- Turns a palletizer's column: it sits on a gearbox shaft and runs in the outer teeth of a fixed slewing ring.
- Ring: module 5, 116 teeth, 20° spur, no profile shift. Centre distance 335 mm.
- Datum: the shaft's shoulder. The ring's teeth lie 17 to 63 mm below it.
- Shaft: 40 mm, ending 59 mm below the shoulder, with a 12 mm key and an M10 thread in its end.
- The gearbox's bearings mustn't take any press force at fitting.
- Load: 215 N m continuous, 480 N m peak, both ways, at up to 86 rpm.
- Tooth play near 0.1 mm; the centre distance can be adjusted.
- Greased teeth, dusty hall.
- 60 a year.

The centre distance sets the tooth count: 2 × 335 / 5 = 134, less the ring's 116, leaves 18. That is enough for standard 20° teeth without undercut. They are thinned by 0.1 mm for play.

The face is 40 mm and lies within the ring's 46 mm. At the peak the tooth force is about 480 / 0.045 = 10.7 kN, and the root sees 10,700 / (40 × 5 × 0.31) = 173 MPa. As the load reverses and the ring is far larger, this small gear wears first; so it is 42CrMo4, hobbed and induction hardened.

A 64 mm hub takes up the rest of the length. It is smaller than the 77.5 mm root circle, so the hob can run out over it.

The ground 40 mm bore slides on by hand, helped by a 1 mm lead-in, and a broached keyway takes the torque. The piece is 60 mm long, 1 mm more than the shaft, so a washer and screw can clamp it against the shoulder.

The part in CadQuery (millimetres):

```python
"""Slew pinion. z = 0 is its lower, toothed end, where the washer bears; the shaft's shoulder is at z = 60."""

import math
import cadquery as cq

LEAD_IN = 1
# it slides on to its keyed shaft, and the end washer clamps it to the shoulder; the backlash of 0.1 at the teeth is 0.85 at the end of the palletizer's arm, 2455 from the column's axis
MODULE, TEETH, BACKLASH = 5, 18, 0.1
FACE, LENGTH, HUB, BORE, KEY = 40, 60, 64, 40, 12
KEYWAY_DEPTH = 3.3  # DIN 6885


def gear_outline(module, teeth, thinner, tip, root):
    """Involute teeth of 20 degrees between two radii, the first tooth on +X."""
    pitch, pressure = module * teeth / 2, math.radians(20)
    base = pitch * math.cos(pressure)
    involute = lambda a: math.tan(a) - a
    half = lambda r: (math.pi * module / 2 - thinner) / (2 * pitch) + involute(pressure) - involute(math.acos(min(base / r, 1)))
    low = max(base, root + module / 2)
    middle = (2 * low + tip) / 3
    foot = [(r, half(low) + wider * module / r) for r, wider in ((root, 0.37), (root + 0.13 * module, 0.16))]  # the fillet that the hob leaves
    at = lambda r, a: (r * math.cos(a), r * math.sin(a))
    (_, root_half), (fillet, fillet_half) = foot
    step = 2 * math.pi / teeth
    outline = cq.Workplane("XY").moveTo(*at(root, -root_half))
    for i in range(teeth):
        turn = i * step
        outline = (
            outline
            .threePointArc(at(fillet, turn - fillet_half), at(low, turn - half(low)))
            .threePointArc(at(middle, turn - half(middle)), at(tip, turn - half(tip)))
            .lineTo(*at(tip, turn + half(tip)))
            .threePointArc(at(middle, turn + half(middle)), at(low, turn + half(low)))
            .threePointArc(at(fillet, turn + fillet_half), at(root, turn + root_half))
            .threePointArc(at(root, turn + step / 2), at(root, turn + step - root_half))
        )
    return outline.close()


pitch = MODULE * TEETH / 2
keyway = cq.Workplane("XY").box(BORE / 2 + KEYWAY_DEPTH, KEY, LENGTH, centered=(False, True, False))

result = (
    gear_outline(MODULE, TEETH, BACKLASH, pitch + MODULE, pitch - 1.25 * MODULE)
    .extrude(FACE)
    .faces(">Z").workplane()
    .circle(HUB / 2).extrude(LENGTH - FACE)
    .faces(">Z").workplane()
    .hole(BORE)
    .faces(">Z").edges(cq.selectors.RadiusNthSelector(0)).chamfer(LEAD_IN)  # lead-in for the shaft
    .cut(keyway)
)
```
